A spray drone has eight nozzle outlets, and on each a cap holds a flat fan tip that users change by hand. The outlet is a neck of 18 mm diameter, with its end face as datum. Two opposite lugs, 3.5 mm thick, have their axis 5 mm behind that face and reach 11.2 mm from the neck's centre. On the face lies a rubber gasket with a 6 mm hole, 3 mm thick and squeezed to 2.4 mm by 130 N, and on it the tip: a flange of 15 mm diameter, 3 mm thick, then a 12 mm body with two flats 10 mm apart. When shut, the flats must face the two lugs, so that the fan always points the same way. Pressure reaches 5 bar, with pesticides, sun and vibration. Yearly need: 8,000.

A screw cap would stop at a different angle each time and turn the fan. A bayonet always stops at the same one, so the cap shuts in a quarter turn.

In that turn each lug climbs a ramp, passes a 0.3 mm detent and meets a stop. The gasket is the spring that holds it there. At 5 bar the liquid pushes on the gasket's 6 mm hole with only about 14 N, against its 130 N.

The tip's flange rests on a floor 2 mm thick. The hole in it is 12.2 mm across with flats 10.2 mm apart, so the tip turns with the cap and ends up square to the lugs.

Acetal slides well on the lugs and resists the spray. Plain acetal chalks and cracks in the sun, so it must be a UV-stabilised grade. The cap is moulded, with one slide for each bayonet window. It is 26 mm across at the collar and 20 mm long, with two small wings for wet fingers.

CAD program (build123d, mm):

```python
"""Spray cap. Bayonet cap: it always shuts at the same angle, and takes the tip with it.
z = 0 is the cap's mouth, and z runs toward the spray; when shut, the neck's end face lies at z = 10."""

import math
from build123d import *

SPRAY_CAP_AT, SPRAY_CAP_D, SPRAY_CAP_L, SPRAY_CAP_COLLAR, SPRAY_CAP_NOSE, NECK_D, NECK_L = 22, 26, 20, 10.5, 21.6, 18, 32
NECK_LUG = (3.5, 11.2, 5)                              # the bayonet's two lugs: diameter, reach, and place from the cap's mouth
BAYONET, BAYONET_DETENT = (-6.5, 4, 7.5), 0.3          # a quarter turn takes each lug up a ramp, over a detent and to a stop: the ledge from and to, and its window's roof
TIP_D = 12
TIP_FLANGE = 3
TIP_FLATS = 10
TIP_GASKET_SET = 2.4


def flat(points, plane=Plane.XY):
    """A face inside a polygon."""
    return plane * Face(Wire.make_polygon([(u, v, 0) for u, v in points]))


def half_section(points):
    """A face through (radius, z), to revolve about Z."""
    return flat(points, Plane.XZ)


def rod(d, a, b, d_end=None):
    """A cylinder or cone from a to b."""
    way = Vector(b) - Vector(a)
    plane = Plane(a, z_dir=way)
    return Solid.make_cone(d / 2, d_end / 2, way.length, plane) if d_end else Solid.make_cylinder(d / 2, way.length, plane)


def block(x, y, z):
    """A box between pairs of coordinates."""
    return Solid.make_box(x[1] - x[0], y[1] - y[0], z[1] - z[0], Plane((x[0], y[0], z[0])))


SPRAY_CAP_SEAT = NECK_L - SPRAY_CAP_AT + TIP_GASKET_SET + TIP_FLANGE


def bayonet_windows():
    """The way of each lug: up a ramp and over the detent into its seat."""
    (d, _, z), (start, _, roof) = NECK_LUG, BAYONET
    r = d / 2 + 0.1
    centre, crest = z + 0.1, Vector(-math.sqrt(r * r - (r - BAYONET_DETENT) ** 2), z - d / 2 + BAYONET_DETENT)
    walls = Wire.make_polygon([(r, centre), (r, roof), (start, roof), (start, 1.6), crest - Vector(1, 0), crest], close=False)
    section = Plane.YZ.offset(NECK_D / 3) * Face(Wire([Edge.make_three_point_arc(crest, (0, centre - r), (r, centre)), *walls.edges()]))
    window = Solid.extrude(section, (2 * SPRAY_CAP_D, 0, 0)) - rod(NECK_D + 0.3, (0, 0, 0), (0, 0, SPRAY_CAP_L))
    return [Rot(0, 0, turn) * window for turn in (0, 180)]


def spray_cap_blank():
    """Before the slides cut its windows."""
    r, nose, seat, bore, hole = SPRAY_CAP_D / 2, SPRAY_CAP_NOSE / 2, SPRAY_CAP_SEAT, NECK_D / 2 + 0.15, TIP_D / 2 + 0.1
    (start, end, roof), room = BAYONET, NECK_LUG[1] + 0.3
    with BuildPart() as part:
        revolve(half_section([(room + 0.1, 0), (r + 0.1, 0), (r - 0.1, SPRAY_CAP_COLLAR - 1), (nose + 0.1, SPRAY_CAP_COLLAR), (nose - 0.1, SPRAY_CAP_L - 1), (nose - 1, SPRAY_CAP_L), (hole + 2.1, SPRAY_CAP_L),
                              (hole + 2, seat + 2), (0, seat + 2), (0, roof), (room, roof)]), Axis.Z)
        for turn in (0, 180):
            ledge = loft([flat([(0, start - more), (r, start - more), (r, end + more), (0, end + more)], Plane.XY.offset(z)) for z, more in ((0, -0.2), (roof, -0.1))], mode=Mode.PRIVATE)
            add(Rot(0, 0, turn) * (ledge & rod(2 * room + 1, (0, 0, 0), (0, 0, roof))))
            extrude(Rot(0, 0, turn) * flat([(room + 0.5, 2.2), (r + 1.5, 2.2), (r + 1.5, 4.6), (room + 0.5, 4.6)]), SPRAY_CAP_COLLAR - 1.5, taper=1)
        add(rod(2 * bore + 0.15, (0, 0, 0), (0, 0, seat), 2 * bore - 0.15), mode=Mode.SUBTRACT)
        add(tip_body(0.1, seat, seat + 2), mode=Mode.SUBTRACT)
    return part.part


def tip_body(play, start, end):
    """The tip's round with its two flats, or with play the cap's hole for it."""
    half = TIP_FLATS / 2 + play
    return rod(TIP_D + 2 * play, (0, 0, start), (0, 0, end)) & block((-half, half), (-TIP_D, TIP_D), (start, end))


with BuildPart() as part:
    add(spray_cap_blank())
    add(bayonet_windows(), mode=Mode.SUBTRACT)

result = part.part
```
